Inside the rear of a stepper motor, eight wire ends, one from each coil, must be joined to four leads and to each other. Measure from the stack's rear face and the motor's axis. The connecting piece rests at 3.8 mm on an insulator with eight 1.2 mm pins on a 38 mm circle, 45° apart and starting 22.5° from the lead side's centre line. The wires, 0.44 mm over their enamel, rise 17.75 to 18 mm out along each pole, 4.9 mm counter-clockwise of its centre line as seen from behind.

A cover's boss, 21.5 mm across, stands in the middle, and an insulating film lies at 6.25 mm. The leads are 26 AWG, 1.3 mm over their insulation, and leave through the middle of one side, dropping slightly toward the stack. Each phase carries 1.8 A through four coils in series. Seen from behind with the lead side up, and with the coils counted counter-clockwise from the lead side's, the leads from left to right go to coils 2, 1, 8 and 7; coil 3's end is joined to coil 5's, and coil 4's to coil 6's. Production is 100,000 a year.

A full ring reaches all eight poles, so every wire end can fold straight over the edge beside its own coil. Half a ring would save laminate but send half the wires on a detour.

I rout it from FR4 that is 0.8 mm thick over its copper. Its top then lies at 4.6 mm, and a 1.3 mm lead on it reaches 5.9 mm, still below the film. The outline is an octagon 34.4 mm across flats, so the edge lies 0.33 mm inside the rising wires, or 0.23 mm where the pin holes' play is all taken up toward them. Eight ears, 3 mm across, reach out between them to the pins, with 1.4 mm holes for easy placing.

The 22.6 mm bore clears the boss by about half a millimetre. Four 0.7 mm holes at 1.8 mm pitch take the leads' bare ends side by side. In front of them a notch 6.8 mm wide ends the board 1.8 mm sooner, so the leads drop toward their exit over a longer, gentler run.

Bare laminate would join nothing, so the board has 35 µm copper on both sides. Each wire gets a pad 1.2 mm wide and 1.6 mm long, centred 15.5 mm out along the pole. The lead holes are plated, with a 1.3 mm ring on either side. The tracks are 1 to 1.2 mm wide for the 1.8 A, at which each link from coil to coil loses about 0.04 W. The link between coils 3 and 5 crosses the one between 4 and 6, so the second runs underneath, through two 0.6 mm plated holes. Solder resist covers all copper but the pads and rings, because the outer leads lie across the inner leads' tracks.

The model, in build123d:

```python
"""Board, laminate and copper in one solid. z = 0 is its underside, 3.8 mm behind the stack's rear face; +Z leads away from the stack, +Y to the lead side."""

from math import cos, radians, sin
from build123d import *

frame = 42
poles = 8
pole_angle = 360 / poles
pin_circle = 38
board_t = 0.8
board_af = 34.4
board_bore_d = 22.6
board_ear_d = 3
board_r = 0.5
board_notch_w = 6.8
board_notch_at = 15.4
pin_hole_d = 1.4
lead_hole_d = 0.7
lead_pitch = 1.8
lead_pads_at = 12.7
lead_ring_d = 1.3
copper_t = 0.035  # on both sides, within the board's thickness
wire_end_side = 4.9  # from the pole's middle to its wire
wire_pad_at = 15.5
wire_pad = (1.6, 1.2)
track_w = 1
arc_w = 1.2  # wider, so that an arc's round ends cover its joints
arc_at = 12  # out along the pole, where a wire's track meets its arc
lane_at = 14.35  # the inner leads' tracks pass between the outer leads' rings and the notch
link_hole_d = 0.6
link_hole_at = 13.7


def turned(x, y, angle):
    a = radians(angle)
    return (x * cos(a) - y * sin(a), x * sin(a) + y * cos(a))


def octagon(across_flats, corner_r=0):
    with BuildSketch() as outline:
        RegularPolygon(across_flats / 2, poles, major_radius=False, rotation=pole_angle / 2)
        if corner_r:
            fillet(outline.vertices(), corner_r)
    return outline.sketch


rear_pins = [turned(pin_circle / 2, 0, (k + 0.5) * pole_angle) for k in range(poles)]
lead_pads = [((k - 1.5) * lead_pitch, lead_pads_at) for k in range(4)]
# Coil 1, on the lead side, comes first
wire_places = [Rot(0, 0, 90 + k * pole_angle) * Pos(wire_pad_at, wire_end_side) for k in range(poles)]
arc_ends = [turned(arc_at, wire_end_side, 90 + k * pole_angle) for k in range(poles)]
under_link = [turned(link_hole_at, wire_end_side, 90 + k * pole_angle) for k in (3, 4, 5)]  # from coil 4, past coil 5, to coil 6
link_holes = [under_link[0], under_link[2]]


def board_outline():
    """A ring with an ear for each pin; the wires come over its edge beside the ears."""
    with BuildSketch() as outline:
        add(octagon(board_af))
        with Locations(*rear_pins):
            Circle(board_ear_d / 2)
        with Locations((0, board_notch_at)):
            Rectangle(board_notch_w, frame, align=(Align.CENTER, Align.MIN), mode=Mode.SUBTRACT)
        fillet(outline.vertices(), board_r)
        Circle(board_bore_d / 2, mode=Mode.SUBTRACT)
    return outline.sketch


def top_copper():
    """The pads, the leads' rings, and every track but the link from coil 4 to coil 6."""
    with BuildSketch() as copper:
        with Locations(*wire_places):
            Rectangle(*wire_pad)
        for coils, at in (((2, 3, 5, 7), arc_at), ((4, 6), link_hole_at)):
            with Locations(*[wire_places[coil - 1] for coil in coils]):
                Rectangle(wire_pad_at - at, track_w, align=(Align.MAX, Align.CENTER))
        # outer leads to coils 2 and 7, and coil 3 to coil 5
        for points in ((lead_pads[0], arc_ends[0], arc_ends[1]), (arc_ends[6], arc_ends[7], lead_pads[3]), arc_ends[2:5]):
            SlotArc(Edge.make_three_point_arc(*points), arc_w)
        # inner leads to coils 1 and 8
        for (x, y), place in ((lead_pads[1], wire_places[0]), (lead_pads[2], wire_places[7])):
            pad_x = place.position.X
            with Locations((x, y)):
                Rectangle(track_w, lane_at + track_w / 2 - y, align=(Align.CENTER, Align.MIN))
            with Locations(((x + pad_x) / 2, lane_at)):
                Rectangle(abs(pad_x - x) + track_w, track_w)
        for places, d in ((lead_pads, lead_ring_d), (link_holes, arc_w)):
            with Locations(*places):
                Circle(d / 2)
    return copper.sketch


def under_copper():
    """The link from coil 4 to coil 6, and the leads' rings."""
    with BuildSketch() as copper:
        SlotArc(Edge.make_three_point_arc(*under_link), arc_w)
        with Locations(*lead_pads):
            Circle(lead_ring_d / 2)
    return copper.sketch


# The lead holes and link holes are plated, the pin holes are not; solder resist covers all but the pads and the leads' rings
with BuildPart() as part:
    extrude(Pos(0, 0, copper_t) * board_outline(), board_t - 2 * copper_t)
    extrude(Pos(0, 0, board_t - copper_t) * top_copper(), copper_t)
    extrude(under_copper(), copper_t)
    for places, d in ((rear_pins, pin_hole_d), (lead_pads, lead_hole_d), (link_holes, link_hole_d)):
        with Locations(*places):
            Hole(d / 2)

result = part.part
```
